- Keeps the outer ring of an air and signal swivel from turning with a robot's tool flange. The ring carries a hose conduit, which pulls on it.
- Datum: the tool flange's face, x = 0, positive toward the tool, and the flange's axis.
- Fixed housing: a flat seat 103 mm from the axis, with two M6 threads at x = −92 and −68.
- Swivel ring: 204 mm across, from x = 2 to 32. A 12 mm peg stands out of it at x = 14, in line with the threads, and ends 109 mm from the axis.
- The flange, 200 mm across, turns between seat and ring.
- The swivel is pulled off along the axis for service.
- Dusty hall; 30 a year.

The seat is 103 mm from the axis, the flange reaches 100 and the ring 102. A straight flat strip therefore passes over both, with 3 and 1 mm to spare, and needs no bend. It must not grow inward, so all its thickness lies outside the seat's plane.

I cut it by laser from 3.04 mm S235, 126 mm long and 32 mm wide, then tumble and zinc-plate it. The conduit's pull acts sideways, across the strip's full width, where it is stiff.

The end is a fork. Its slot is 12.2 mm wide, so the 12 mm peg has little room to knock, and each prong is nearly 10 mm wide. The slot is open toward the tool: the swivel slides on and off along the axis while the stay remains in place. The peg ends 3 mm outside the sheet, so it stays engaged over the whole thickness. Two M6 screws, 24 mm apart, keep the strip from pivoting.

The part in CadQuery (millimetres):

```python
"""Swivel stay. X runs toward the tool, with the flange's face at x = 200; the housing's seat is z = 0, and +Z points away from the flange's axis."""

import cadquery as cq

flange_x = 200
clear_of = {3: 3.4, 4: 4.5, 5: 5.5, 6: 6.6, 8: 9, 10: 11, 12: 13.5, 16: 17.5, 20: 22}
sheet_t = 3.04
swivel_peg = (12, 14)
swivel_stay_x = (108, 132)

swivel_stay_spots = [(x, 0) for x in swivel_stay_x]


def swivel_stay():
    """Its fork takes the swivel's peg, so that the outer ring stays with the fixed housing."""
    end, slot = flange_x + swivel_peg[1] + 9, swivel_peg[0] / 2 + 0.1
    fork = [(end, -16, 3), (end, -slot, 2), (end - 20, -slot, 3), (end - 20, slot, 3), (end, slot, 2), (end, 16, 3)]
    corners = [(swivel_stay_x[0] - 11, -16, 4), *fork, (swivel_stay_x[0] - 11, 16, 4)]
    plate = (
        cq.Workplane("XY")
        .polyline([(x, y) for x, y, _ in corners])
        .close()
        .pushPoints(swivel_stay_spots)
        .circle(clear_of[6] / 2)
        .extrude(sheet_t)
    )
    for x, y, radius in corners:
        plate = plate.edges(cq.selectors.NearestToPointSelector((x, y, sheet_t / 2))).fillet(radius)
    return plate


result = swivel_stay()
```
